In a robot's shoulder joint, a balancing cam lies directly on the gear's output face, deep inside the housing. The torque sensor sits far out at the mouth. One part must join them.

All heights run from the gear's output face.
- Gear: 67 recess, 3 deep; twelve M8 threads on a 100 circle.
- Cam: 16 thick with a 67 bore, clamped between gear and this part, clocked by a 6 mm dowel at radius 50.
- Sensor: seats at 107 with a 113.9 spigot, twelve M6 screws on a 128 circle, and a 6 mm dowel at radius 64.
- A roller 47 in diameter runs on the cam. Its edge reaches height 17.5 and comes within 70 mm of the axis.
- A 32 mm cable tube passes through the middle.
- Torque: 1170 N m at peak, cam included.
- Yearly need: 120.

It is a deep cup, turned from 7075, drilled and anodised. It weighs about 1.7 kg, where steel would weigh 4.9 kg, and the arm carries enough already.

A 66.9 spigot passes through the cam into the gear's recess, so one turned surface centres all three. The 12 mm floor clamps the cam with M8 screws. Their heads reach 100 + 13 = 113 mm across, so the 114 bore just lets them in, and it also pilots the sensor.

The outside is 142, which puts the M6 circle in the middle of a 14 mm wall. The threads set that wall: torsion stresses it by only about 4 MPa. At 142 the drum would touch the roller, whose edge comes to 70 mm from the axis. So the corner next to the cam is bevelled from 132 to 142 over 5 mm.

Blind dowel holes, 9 mm deep, clock cam and sensor; each dowel goes 8 mm in.

The part in CadQuery (millimetres):

```python
"""Cam drum."""

import math
import cadquery as cq

PITCH = {3: 0.5, 4: 0.7, 5: 0.8, 6: 1, 8: 1.25, 10: 1.5, 12: 1.75, 16: 2}
CLEAR = {3: 3.4, 4: 4.5, 5: 5.5, 6: 6.6, 8: 9, 10: 11, 12: 13.5}
SLIP = {40: 0.04, 80: 0.08, 120: 0.1, 250: 0.13}  # play of a spigot, up to each diameter


def slip(bore):
    """The diameter of a spigot that slides into this bore."""
    return bore - next(play for most, play in SLIP.items() if bore <= most)


def polar(r, degrees):
    return r * math.cos(math.radians(degrees)), r * math.sin(math.radians(degrees))


CAM_T = 16
DRUM_D, DRUM_BORE, DRUM_FLOOR = 142, 114, 12
DRUM_PCD, DRUM_COUNT, DRUM_SCREW, DRUM_START = 128, 12, 6, 15
CAM_PIN, CAM_PIN_AT, DRUM_PIN_AT = (6, 16), polar(50, 15), polar(DRUM_PCD / 2, 0)  # they clock cam, drum and sensor to the shoulder
GEAR_PILOT = 62 + 5
GEAR_PCD, GEAR_COUNT, GEAR_SCREW = 100, 12, 8
REACH = 107  # from the output face to the sensor, where cam and drum lie between


def turned(profile):
    """A round piece, from its corners as (diameter, z)."""
    return cq.Workplane("XZ").polyline([(d / 2, z) for d, z in profile]).close().revolve(360, (0, 0, 0), (0, 1, 0))


def blind_thread(m, depth):
    """The room of a blind tapped hole under z = 0: the thread, and the drill's run-on."""
    core, floor = round(m - PITCH[m], 1), -depth - 3 * PITCH[m]
    return turned([(0, 0), (m, 0), (m, -depth), (core, -depth), (core, floor), (0, floor - 0.18 * core)])


def reamed(d, depth):
    """The room of a blind dowel hole under z = 0.  On the drill press the reamer follows the drill."""
    return turned([(0, 0), (d, 0), (d, -depth - 1), (0, -depth - 1 - 0.18 * d)])


DRUM_INSIDE = [(DRUM_BORE + 1.2, REACH), (DRUM_BORE, REACH - 0.6), (DRUM_BORE, CAM_T + DRUM_FLOOR),
               (50, CAM_T + DRUM_FLOOR), (50, -2.5)]
DRUM_OUTSIDE = [(GEAR_PILOT - 1, -2.5), (slip(GEAR_PILOT), -2), (slip(GEAR_PILOT), CAM_T), (DRUM_D - 10, CAM_T), (DRUM_D, CAM_T + 5), (DRUM_D, REACH)]
DRUM_THREAD, CAM_PIN_DEPTH = 12, 8

gear_holes = (
    cq.Workplane("XY", origin=(0, 0, CAM_T))
    .polarArray(GEAR_PCD / 2, 0, 360, GEAR_COUNT)
    .circle(CLEAR[GEAR_SCREW] / 2)
    .extrude(DRUM_FLOOR)
)

thread = blind_thread(DRUM_SCREW, DRUM_THREAD).val()
threads = (
    cq.Workplane("XY", origin=(0, 0, REACH))
    .polarArray(DRUM_PCD / 2, DRUM_START, 360, DRUM_COUNT)
    .eachpoint(lambda loc: thread.moved(loc))
)

pin_hole = reamed(CAM_PIN[0], CAM_PIN_DEPTH)

drum = (
    turned(DRUM_INSIDE + DRUM_OUTSIDE)
    .cut(gear_holes)
    .cut(threads)
    .cut(pin_hole.rotate((0, 0, 0), (1, 0, 0), 180).translate((*CAM_PIN_AT, CAM_T)))
    .cut(pin_hole.translate((*DRUM_PIN_AT, REACH)))
)

result = drum
```
